- A gripper has one finger that simply follows the other through gear teeth. We need the pin it swings on, one per hand, 20 a year.
- The finger, 19.4 mm thick with an 8 mm metal bore, sits midway between two plates. A set screw in the finger grips the pin, and pin and finger turn together.
- The plates' outer faces are 14 mm above and below the middle. Each holds a plastic bush with an 8.05 mm bore, 4 mm long, its end flush with the outer face.
- The pin goes in last, from above, and must not drop through if the set screw loosens. The hand also works upside down.
- On the upper plate a gear bracket stands 8.1 mm from the pin's axis.
- Side load when the finger is forced against its stop: 290 N.
- No torque. The hand lifts 0.5 kg. Slow swings, near food.

With no torque to carry, this is a plain headed pin. I turn it from stainless 304, which runs well in plastic bushes and needs no coating near food.

The shank is 7.98 mm, a close slide in the finger and free in the bushes. It is straight from end to end, so it drops in from above once everything else is in place. It ends flush with the lower plate, so nothing stands out below.

The head is 12 mm across and 2 mm high. It overlaps the 8 mm hole by 2 mm all round, so the pin cannot fall through, and stays 2.1 mm clear of the bracket. It is drawn 0.05 mm above the plate, but the finger has 0.3 mm of play to each bush, so the head can settle on the plate. There it carries the finger's weight and half of what the hand lifts, 2.5 N, and at slow swings the light rubbing does no harm.

Of the 290 N, each bush takes 145 N, or 4.5 MPa on 8 × 4 mm. The free length between finger and bush is so short that the pin bends with only about 7 MPa. The set screw bears on the plain shank. With the hand upside down it alone keeps the pin in, so set it with medium thread lock. Should it loosen all the same, the pin slides out head first: upside down, the need is missed. The hand's top cover must get a post inside that ends 1 mm above the head; the pin then keeps 3 mm in the lower bush.

CAD program (FreeCAD, mm):

```python
"""Idle pivot."""

import FreeCAD as App
import Part
from FreeCAD import Vector

EDGE = 0.3  # chamfer on turned edges

HAND_PLATE = (11, 14)
FINGER_SHAFT = 8
GRIP_WHEEL_SEAT = HAND_PLATE[1] + 0.05
PIVOT_HEAD = 2
PIVOT_JOURNAL = (FINGER_SHAFT - 0.02, -HAND_PLATE[1], GRIP_WHEEL_SEAT)

diameter, bottom, top = PIVOT_JOURNAL
journal = Part.makeCylinder(diameter / 2, top - bottom, Vector(0, 0, bottom))
journal = journal.makeChamfer(EDGE, [e for e in journal.Edges if e.CenterOfMass.z < bottom + EDGE])

head = Part.makeCylinder((FINGER_SHAFT + 4) / 2, PIVOT_HEAD, Vector(0, 0, GRIP_WHEEL_SEAT))
head = head.makeChamfer(EDGE, [e for e in head.Edges if isinstance(e.Curve, Part.Circle)])

result = journal.fuse(head).removeSplitter()
Part.show(result)
```
